The jaw of a pair of locking pliers swings on this rivet, and all of the clamping load crosses it.

Requirements:
- Join the two walls of a steel channel, each 1.9 mm thick and 12.5 mm apart over their outsides. The holes are 7.9 mm in one wall and 7.0 mm in the other.
- Carry a jaw 8.6 mm thick, with an 8.0 mm hole, between the walls. It must swing freely after assembly, with 0.1 mm of play on the diameter.
- Take 8.2 kN across the axis, shared by both walls.
- Stay in place for the life of the tool, outdoors and in the wet.
- 8,000 a year.

A plain rivet would draw the walls in when set, and there is only 0.1 mm of side play to lose. This one has a shoulder. The 7.9 mm shank passes through the near wall and the jaw and stops against the inside of the far wall, 10.6 mm from the head. Only a 7.0 mm tail goes on through that wall to be set, so the walls keep their distance.

Shank and tail fit their holes closely and both walls share the load. The tail's shear is 4,100 / 38.5 = 106 MPa. Its bearing on the wall, 4,100 / (7 × 1.9) = 308 MPa, is the tighter limit for soft wire.

It is cold headed from 23MnB4, left soft enough to set, and nickel plated before assembly. Both heads are low domes, 10 mm across and 2.3 mm high.

The model, in CadQuery:

```python
"""Main rivet."""

import math

import cadquery as cq

HEAD_W = 12.5
FIXED_T = 1.9
RIVET_HEAD_D, MAIN_HEAD_H = 10, 2.3
MAIN_D = 8
RIVET_STEP = 1
PIVOT_PLAY = 0.1


def rivet_sizes(pivot):
    """A rivet's shank and tail. Each fits its wall closely, so that both walls share the load; only the pivot has play."""
    return pivot - PIVOT_PLAY, pivot - RIVET_STEP


hole = MAIN_D
grip = HEAD_W
wall = FIXED_T
d = RIVET_HEAD_D
h = MAIN_HEAD_H

r, tail = (size / 2 for size in rivet_sizes(hole))
dome = (d * d / 4 + h * h) / (2 * h)

# A point halfway along the dome's arc, from the crown to the rim
half = math.asin(d / 2 / dome) / 2
mid_x = dome * math.sin(half)
mid_z = h - dome * (1 - math.cos(half))

result = (
    cq.Workplane("XZ")
    .moveTo(0, h)
    .threePointArc((mid_x, mid_z), (d / 2, 0))
    .lineTo(r, 0)
    .lineTo(r, wall - grip)
    .lineTo(tail, wall - grip)
    .lineTo(tail, -grip)
    .lineTo(d / 2, -grip)
    .threePointArc((mid_x, -grip - mid_z), (0, -grip - h))
    .close()
    .revolve(360, (0, 0, 0), (0, 1, 0))
)
```
